- The part joins a rubber bellows to the front wall of a laser's pump chamber, so that dust stays out of the beam.
- Wall: acetal, 10 mm thick, with a 16 mm hole that has a lead-in. The part must hold there without screws.
- Bellows: its cuff has a bore of 23.4 and is 7 long. It starts 1 mm off the wall and is held by a clip 3 mm wide.
- Beam: up to 4 mm wide, on the hole's axis.
- Load: only the light pull of the bellows.
- Indoors, near 35 °C.
- Yearly need: 200.

Everything here is round about one axis, so the part is turned from 6061 bar and anodised.

The seat is 16.08 mm in diameter and knurled, for a press fit of 0.08 mm. The knurl bites into the acetal, which would relax round a smooth pin. At 10 mm the seat uses the wall's full thickness.

The collar is 24 mm in diameter and stretches the cuff by 0.6 mm. Its shoulder stops against the wall. Its length of 9 mm takes the 1 mm gap and the 7 mm cuff, with 1 mm left for the end's chamfer. Chamfers of 0.5 mm at both ends lead the seat into the wall and the cuff over the collar.

A 10 mm bore leaves 3 mm round the beam and still 3 mm of wall in the seat.

CAD program (build123d, mm):

```python
"""Chamber spigot."""

from build123d import *

LEAD_IN = 0.5
PRESS = 0.08
SPIGOT_D, SPIGOT_L = 24, 9
END_T = 10
SPIGOT_SEAT = 16
CHAMBER_SPIGOT_BORE = 10
UP, DOWN = (Align.CENTER, Align.CENTER, Align.MIN), (Align.CENTER, Align.CENTER, Align.MAX)
seat_d = SPIGOT_SEAT + PRESS
seat_l = END_T
length = SPIGOT_L
bore = CHAMBER_SPIGOT_BORE

with BuildPart() as piece:
    Cylinder(SPIGOT_D / 2, length, align=UP)
    Cylinder(seat_d / 2, seat_l, align=DOWN)
    rims = piece.edges().filter_by(GeomType.CIRCLE).sort_by(Axis.Z)
    chamfer([rims[0], rims[-1]], LEAD_IN)
    Hole(bore / 2)

result = piece.part
```
